- Raking brace that stops the left rear post of a free-standing machine from swaying forward and back.
- Datum: the floor under the post's centreline.
- The post's outer edge is 38 mm deep. The brace crosses it at 864.5 mm height, with two fixings 20 mm above and below, put in from outside.
- A foot timber lies on the floor, 89 mm high. The brace meets its inner face 298.5 mm behind the post's centreline at 44.5 mm height, with two fixings 20 mm above and below, coming through the foot.
- The gap between the post's edge and the foot's inner face is 38 mm.
- Load: 100 N of push on a beam at 1.81 m gives about 310 N along each brace, either way.
- The lower end should rest on the floor.
- 1,000 a year, indoors.

The two crossings set the slope: 298.5 mm back over 820 mm of height is 20 degrees. A 38 x 89 mm spruce stud fills the gap exactly. Over its section 310 N is 0.1 MPa, so the screws matter more than the timber.

I cut the lower end at 20 degrees so that it sits flat on the floor and passes compression straight down. The upper end is square, and the timber is 1000 mm long, which leaves 80 mm beyond the post's crossing to keep the screws away from the end grain.

Both screw pairs stand vertically, so they lie at 20 degrees to the timber's own line. At the post the holes are 5.5 mm and countersunk on the outer face, because the screws pass through here. At the foot they are 3.8 mm pilots, because the screws bite here. Saw and drilling jig do all of it.

The model, in CadQuery:

```python
"""Left strut, drawn along its own length: the origin is where its middle line meets the floor, 314.7 behind the post's centreline.
x runs up the timber, y forward and down, and z inward to the post, so the countersunk outer face is at -z."""

from math import cos, radians, sin, tan
import cadquery as cq

CLEAR = {3: 3.4, 4: 4.5, 5: 5.5, 6: 6.6}
WOOD_T, WOOD_W = 38, 89
PILOT_D, SINK_D = 3.8, 10
SCREW_PAIR = (-20, 20)
STRUT_LEAN, STRUT_L, STRUT_CROSS = 20, 1000, 920


def slanted(along, off, angle):
    """Where a screw lies on a leaning timber: off a point along its middle line, at an angle to that line."""
    return along + off * cos(radians(angle)), off * sin(radians(angle))


HALF_T, HALF_W = WOOD_T / 2, WOOD_W / 2
length = STRUT_L
mitre = STRUT_LEAN

run = HALF_W * tan(radians(mitre))
timber = (
    cq.Workplane("XY")
    .polyline([(-run, -HALF_W), (length, -HALF_W), (length, HALF_W), (run, HALF_W)])
    .close()
    .extrude(HALF_T, both=True)
)

timber = (
    timber.faces(">Z")
    .workplane(origin=(0, 0, HALF_T))
    .pushPoints([slanted(HALF_W / cos(radians(STRUT_LEAN)), z, -STRUT_LEAN) for z in SCREW_PAIR])
    .hole(PILOT_D)
)

# y is reversed on the outer face, and the lean with it
timber = (
    timber.faces("<Z")
    .workplane(origin=(0, 0, -HALF_T))
    .pushPoints([slanted(STRUT_CROSS, z, STRUT_LEAN) for z in SCREW_PAIR])
    .cskHole(CLEAR[5], SINK_D, 90)
)

result = timber
```
